Each crawler of a site cart has two long side members that hang it under the deck. Heights are from the floor, lengths from the crawler's middle, and the member's outer face is the datum across. Three frame struts meet its inner side with M8 bolts 157 mm up, at 60, 285 and 405 mm to either side of the middle. The deck's beams lie on it 223 mm up, with M8 bolts 19 mm outboard, at 397 and 463 mm both ways. At the rear, 505 mm back, a brake needs two close-fitting 8 mm holes at heights of 160 and 190 mm. Hinge pins of the track, 50 mm long and 204 mm up, end 33 mm inside that outer face and must come out sideways near the middle. Each end bears up to 1.8 kN when the cart hits a step. The need is 400 a year, used on both sides of the crawler.

One sheet of 3 mm S235 serves: upright against the struts, with its top folded outward as a flange under the beams. At 1.8 kN the bend sees at most 1.8 x 20.5 = 37 N m over 145 mm of flange, about 170 MPa against 235.

The flange is needed only at the beams. Between them the top edge drops to 188 mm, which is 16 mm below the hinge pins, so a pin can be driven right out over it. The cut also leaves two separate flanges that fold in one stroke.

The outline and the 9 mm bolt holes are laser cut. The brake holes must locate, so they are reamed to 8 mm in a jig. They are made at both ends, although the brake uses only the rear pair: the piece is then symmetrical, and turned end for end it fits the other side. One part number covers all 400.

CAD program (CadQuery, mm):

```python
"""Cheek. The long side plate, with its outer face at x = 0. Its raised ends are folded out and bolted under the cart."""

from math import hypot
import cadquery as cq

SHEET = 3
M8_HOLE = 9
STRUT_YS = (-345, 0, 345)
STRUT_BOLT_SPAN = 120
CHEEK_LENGTH = 1034
CHEEK_BOTTOM = 140
CHEEK_TOP = 223
CHEEK_BOLT_Z = 157
CHEEK_CHIN_Y, CHEEK_CHIN_Z = 460, 148
NOTCH_Y, NOTCH_STEP_Z, NOTCH_FLOOR_Y, NOTCH_Z = 372, 200, 312, 188
END_HOLE_Y, END_HOLE_ZS, END_HOLE_D = 505, (160, 190), 8            # reamed, for the brake's dowel sleeves
CHEEK_FLANGE, MOUNT_X, MOUNT_SPAN = 34, 19, 66                      # the flange that bolts to the cart, from the cheek's outer face
BOLT_YS = [y + side * STRUT_BOLT_SPAN / 2 for y in STRUT_YS for side in (-1, 1)]
BEAM_Y = 430


def mirrored(half):
    """An outline that is the same left and right, from its right half."""
    return [*half, *((-u, v) for u, v in reversed(half))]


def near(*places):
    """A test for those edges along x that lie at the places."""
    return lambda e: any(hypot(e.Center().y - u, e.Center().z - w) < 0.01 for u, w in places)


end = CHEEK_LENGTH / 2
bend = SHEET  # inner radius of the fold

folded = (
    cq.Workplane("XZ")
    .moveTo(-SHEET, CHEEK_BOTTOM)
    .lineTo(-SHEET, CHEEK_TOP - SHEET - bend)
    .tangentArcPoint((bend, CHEEK_TOP), relative=False)
    .lineTo(CHEEK_FLANGE, CHEEK_TOP)
    .lineTo(CHEEK_FLANGE, CHEEK_TOP - SHEET)
    .lineTo(bend, CHEEK_TOP - SHEET)
    .tangentArcPoint((0, CHEEK_TOP - SHEET - bend), relative=False)
    .lineTo(0, CHEEK_BOTTOM)
    .close()
    .extrude(end + 1, both=True)
)

side = (
    cq.Workplane("YZ")
    .polyline(mirrored([(CHEEK_CHIN_Y, CHEEK_BOTTOM), (end, CHEEK_CHIN_Z), (end, CHEEK_TOP + 1), (NOTCH_Y, CHEEK_TOP + 1), (NOTCH_Y, NOTCH_STEP_Z), (NOTCH_FLOOR_Y, NOTCH_Z)]))
    .close()
    .extrude(CHEEK_FLANGE + 1, both=True)
)
side = side.edges("|X").filter(near(*mirrored([(CHEEK_CHIN_Y, CHEEK_BOTTOM), (NOTCH_FLOOR_Y, NOTCH_Z)]))).fillet(100)
side = side.edges("|X").filter(near(*mirrored([(end, CHEEK_CHIN_Z)]))).fillet(10)
side = side.edges("|X").filter(near(*mirrored([(NOTCH_Y, NOTCH_STEP_Z)]))).fillet(3)

cheek = folded.intersect(side)
cheek = cheek.edges("|Z").edges(">X").fillet(5)
cheek = (
    cheek.copyWorkplane(cq.Workplane("YZ"))
    .pushPoints([(y, CHEEK_BOLT_Z) for y in BOLT_YS])
    .hole(M8_HOLE, SHEET)
)
cheek = (
    cheek.copyWorkplane(cq.Workplane("YZ"))
    .pushPoints(mirrored([(END_HOLE_Y, z) for z in END_HOLE_ZS]))
    .hole(END_HOLE_D, SHEET)
)
cheek = (
    cheek.copyWorkplane(cq.Workplane("XY", origin=(0, 0, CHEEK_TOP)))
    .pushPoints([(MOUNT_X, y + s * MOUNT_SPAN / 2) for y in (BEAM_Y, -BEAM_Y) for s in (-1, 1)])
    .hole(M8_HOLE, SHEET)
)

result = cheek
```
